To close a servo motor's encoder space against dust and drips (IP51), this lid sits on a flat rear face with an 89 mm bore, 5 mm deep. Taking that face as zero and the shaft axis as centre, four M4 threads lie at 29.7 mm to each side and 38.4 up, and at 42.4 to each side and 23.2 down; the face is a 94 mm circle, widened to flat sides 94.2 apart between 22 up and 28 down, and to a pad 68 wide that rises to 49. A turning screw head ends 0.3 mm inside the face and needs at least 2 mm of air, the lid may stand out 25 mm, repairers must get it off its seal without harming the face, and 6,000 are made a year.

A flat plate would leave the turning screw head 0.3 mm of air. The middle is therefore domed outward: its inside lies 2.3 mm behind the seat, which makes 2.6 mm of air, and its outside stands out only 4.5 mm.

At this volume an A380 die casting gives dome, spigot and screw holes in one shot, with walls of 2.2 mm. Only the spigot, its groove and the seat are turned. The spigot is 88.96 mm across and 4.7 long, and its groove squeezes a 1.5 mm O-ring by a fifth.

The O-ring holds the lid in place once the screws are out. Two notches, 7 mm wide and 1.5 high, let a screwdriver in under the upper side corners. The plate is thicker behind each notch, so 2.2 mm of wall remains where the blade pushes. The outline stays about 1 mm inside the round and flat sides.

CAD program (build123d, mm):

```python
"""Rear cover."""

import functools
import math
from build123d import *

STOCK = 0.5  # left on faces that are machined
DRAFT_OUT, DRAFT_IN, CAST_FILLET = 1.5, 2.5, 0.6
LEAD_IN = 0.5
M4_CLEAR = 4.5
GLAND_DEPTH = 1.2
GLAND_WIDTH = 2
SPIGOT_PLAY = 0.04
CONE_D = (96.4, 94)
LOBE_W = (98, 94.4)
LOBE_TOP = (23, 22)
LOBE_BOTTOM = (-31, -28)
PAD_W = (70, 68)
COVER_BORE = 89
COVER_SCREWS = [(side * x, y) for side in (1, -1) for x, y in ((29.7, 38.4), (42.4, -23.2))]
COVER_T, COVER_INSET, COVER_TOP, COVER_EDGE = 2.2, 1, 42.4, 2.5
DOME_D, DOME_H = 76, 4.5
COVER_SPIGOT_L, COVER_SPIGOT_ID, COVER_GLAND = 4.7, 83, 2.2
PRY_W, PRY_DEPTH, PRY_H = 7, 3, 1.5  # a notch for a screwdriver under the upper corner of each lobe


def slope(angle):
    return math.tan(math.radians(angle))


def section(points):
    """A face through (radius, z) points, to revolve about z; a third value rounds that corner."""
    return Plane.XZ * rounded(points)


def disc(diameter):
    return Face(Wire.make_circle(diameter / 2))


def rounded(corners):
    """A flat face through (x, y) or (x, y, radius) corners."""
    with BuildSketch() as outline:
        Polygon(*[c[:2] for c in corners], align=None)
        for c in corners:
            if len(c) > 2:
                fillet(outline.vertices().sort_by_distance((*c[:2], 0))[0], c[2])
    return outline.face()


def drafted(face, start, end, angle, edge=0):
    """The flat face, put at z = start, drawn to z = end and shrinking by the draft angle; the far edge may be rounded."""
    face = face if face.normal_at().Z > 0 else -face
    solid = Solid.extrude_taper(face, (0, 0, abs(end - start)), angle)
    if edge:
        solid = solid.fillet(edge, solid.faces().sort_by(Axis.Z)[-1].edges())
    return Pos(0, 0, start) * (solid if end > start else solid.mirror(Plane.XY))


def gland(diameter, middle, way):
    """An O-ring groove in a spigot, as profile points that run along z in that way."""
    r, floor, half = (diameter - SPIGOT_PLAY) / 2, diameter / 2 - GLAND_DEPTH, way * GLAND_WIDTH / 2
    return [(r, middle - half), (floor, middle - half), (floor, middle + half), (r, middle + half)]


CORNER_R = 70  # reaches past the cover's corners


def spigot_profile(diameter, tip, seat):
    """A spigot from its chamfered tip to the face that it stands on."""
    r, way = (diameter - SPIGOT_PLAY) / 2, math.copysign(1, seat - tip)
    return [(r - LEAD_IN, tip), (r, tip + way * 2 * LEAD_IN), (r, seat), (CORNER_R, seat)]


def cast_spigot(diameter, root, tip):
    """A spigot as cast: with stock, draft and a fillet at its root."""
    r, way = diameter / 2 + STOCK, math.copysign(1, tip - root)
    profile = [(0, root - way), (r + CAST_FILLET, root - way), (r + CAST_FILLET, root), (r, root, CAST_FILLET), (r - abs(tip - root) * slope(DRAFT_OUT), tip), (0, tip)]
    return Solid.revolve(section(profile), 360, Axis.Z)


def spigot_cut(diameter, tip, seat, groove):
    """What the lathe takes off round a spigot with its O-ring groove."""
    profile = spigot_profile(diameter, tip, seat)
    return section([*profile[:2], *gland(diameter, groove, math.copysign(1, seat - tip)), *profile[2:], (CORNER_R, tip)])


COVER_CORNER = (LOBE_W[1] / 2 - COVER_INSET, LOBE_TOP[1] - COVER_INSET)
PRY_PAD = (PRY_DEPTH + 2 * COVER_T, PRY_W + COVER_T)


def pry_notches():
    x, y = COVER_CORNER[0] - PRY_DEPTH, COVER_CORNER[1] - PRY_W
    notch = drafted(rounded([(x, y, 1), (x + 2 * PRY_W, y), (x + 2 * PRY_W, y + 2 * PRY_W), (x, y + 2 * PRY_W)]), STOCK, -PRY_H, 2 * DRAFT_IN)
    return [notch, notch.mirror(Plane.YZ)]


@functools.cache
def cover_casting():
    with BuildSketch() as outline:
        Circle(CONE_D[1] / 2 - COVER_INSET)
        with Locations((0, (LOBE_TOP[1] + LOBE_BOTTOM[1]) / 2)):
            Rectangle(LOBE_W[1] - 2 * COVER_INSET, LOBE_TOP[1] - LOBE_BOTTOM[1] - 2 * COVER_INSET)
        Rectangle(PAD_W[1] - COVER_INSET, COVER_TOP, align=(Align.CENTER, Align.MIN))
        fillet([v for v in outline.vertices() if math.hypot(v.X, v.Y) > CONE_D[1] / 2], COVER_EDGE)
    with BuildPart() as cover:
        extrude(Pos(0, 0, STOCK) * outline.face(), amount=COVER_T + STOCK, dir=(0, 0, -1))
        add(drafted(disc(DOME_D), -COVER_T, -DOME_H, 45))
        with BuildSketch(Plane.XY.offset(-COVER_T)), Locations(*[(side * (COVER_CORNER[0] - PRY_PAD[0] / 2), COVER_CORNER[1] - PRY_PAD[1] / 2) for side in (1, -1)]):
            RectangleRounded(*PRY_PAD, COVER_EDGE)  # keeps the wall behind each notch
        extrude(amount=-PRY_H, taper=4 * DRAFT_IN)
        add(pry_notches(), mode=Mode.SUBTRACT)
        add(cast_spigot(COVER_BORE, STOCK, COVER_SPIGOT_L))
        floor, rim = COVER_T - DOME_H, COVER_SPIGOT_ID / 2
        revolve(section([(0, COVER_SPIGOT_L), (rim, COVER_SPIGOT_L), (rim - 0.4, 0.8), (rim - 1.2, 0), (DOME_D / 2 - 1, 0), (DOME_D / 2 - 1 + floor, floor), (0, floor)]), Axis.Z, mode=Mode.SUBTRACT)
        with Locations(*COVER_SCREWS):
            Hole(M4_CLEAR / 2)
    return cover.part


with BuildPart() as cover:
    add(cover_casting())
    revolve(spigot_cut(COVER_BORE, COVER_SPIGOT_L, 0, COVER_GLAND), Axis.Z, mode=Mode.SUBTRACT)

result = cover.part
```
